Top of a tracked robot's hull; it carries cargo and gives access from above.

- Datum: centreline x, front edge y = 0. Hull walls are 520 mm apart outside; the tail is at y = 836.
- Cargo: 932 N, anywhere.
- A battery tray, 362 mm across and 235 mm long, lifts out around y = 225.
- Two gearmotors, each 355 mm long, lie along the walls between y = 470 and 825. They are slid inward and slightly forward, then lifted out.
- A cross beam supports the deck at y = 395.
- Lids overlap their openings by 27 mm. They screw to steel frames, 14 mm wide and 6.35 mm thick, which are welded on the deck under the lids' outer edges and stiffen it there; a gasket lies inside each frame. A 25 mm rack tube runs along each outer edge, with M6 screws at x = ±247.5, y = 75, 235, 555 and 715.
- Two posts: M8 at x = ±167, y = 15.
- Cable glands: M16 at (-125, 42), M32 at (-70, 34).
- Mud and rain; 30 a year.

The openings decide this part. A gearmotor is 355 mm long, so the rear opening is 372 mm; the battery tray gets 268 mm. Both are 380 mm wide, which passes the 362 mm tray and leaves 70 mm of deck on each side. That strip holds the lid's 27 mm overlap and the 25 mm rack tube, with 18 mm between them.

A 66 mm bridge stays between the openings, centred on the cross beam. One large opening would lose that support and need a lid more than 700 mm long.

The deck is flat 2.66 mm S235, laser-cut, and welds directly to the hull. The openings have 12 mm corner radii, so no sharp corner starts a crack. The rack holes are 8.73 mm for closed self-clinching M6 nuts, and the post holes 10.5 mm for closed weld nuts. Screws then go in from above and no water follows them into the hull.

CAD program (FreeCAD, mm):

```python
"""Deck. Its front edge, the datum, lies at y = 30 here, so each y is 30 mm more than from the datum; z = 0 is the underside."""

import FreeCAD as App
import Part
from FreeCAD import Vector

SIDES = (1, -1)  # left, right
SHEET = 2.66
CLINCH = {4: (6.35, 8, 10.3, 6.2), 6: (8.73, 11, 13.4, 6.9)}  # closed end: shank, body, height, end of the thread
WELD_NUT = {8: (10.5, 14, 11), 10: (12.5, 17, 8)}
HULL_HALF = 260
HULL_REAR = 866  # square tail
DECK_SEAM = 30
HATCH_HALF = 190
HATCH_R = 12
HATCHES = {"front": (258, 268, 3), "rear": (644, 372, 4)}  # middle, length, screws along a side
GLAND_AT = (-125, 72)
GLAND_THREAD = 16
ENTRY_AT = (-70, 64)
ENTRY_THREAD = 32
TUBE = 25
RACK_X = HULL_HALF - TUBE / 2
RACK_SCREW_YS = (105, 265, 585, 745)
POST_W = 40
MAST_X = 210
MAST_Y = TUBE + POST_W / 2
BRACKET_SLOT = (15, 23)
RACK_SCREWS = [(side * RACK_X, y) for side in SIDES for y in RACK_SCREW_YS]
FOOT_SCREWS = [(side * (MAST_X - POST_W / 2 - BRACKET_SLOT[1]), MAST_Y) for side in SIDES]

deck = Part.makeBox(2 * HULL_HALF, HULL_REAR - DECK_SEAM, SHEET, Vector(-HULL_HALF, DECK_SEAM, 0))

cuts = []
for middle, length, _ in HATCHES.values():
    hatch = Part.makeBox(2 * HATCH_HALF, length, SHEET + 2, Vector(-HATCH_HALF, middle - length / 2, -1))
    corners = [e for e in hatch.Edges if e.BoundBox.ZLength > SHEET]
    cuts.append(hatch.makeFillet(HATCH_R, corners))
for spots, d in ((RACK_SCREWS, CLINCH[6][0]), (FOOT_SCREWS, WELD_NUT[8][0]), ([GLAND_AT], GLAND_THREAD + 0.5), ([ENTRY_AT], ENTRY_THREAD + 0.5)):
    for x, y in spots:
        cuts.append(Part.makeCylinder(d / 2, SHEET + 2, Vector(x, y, -1)))

result = deck.cut(cuts)
Part.show(result)
```
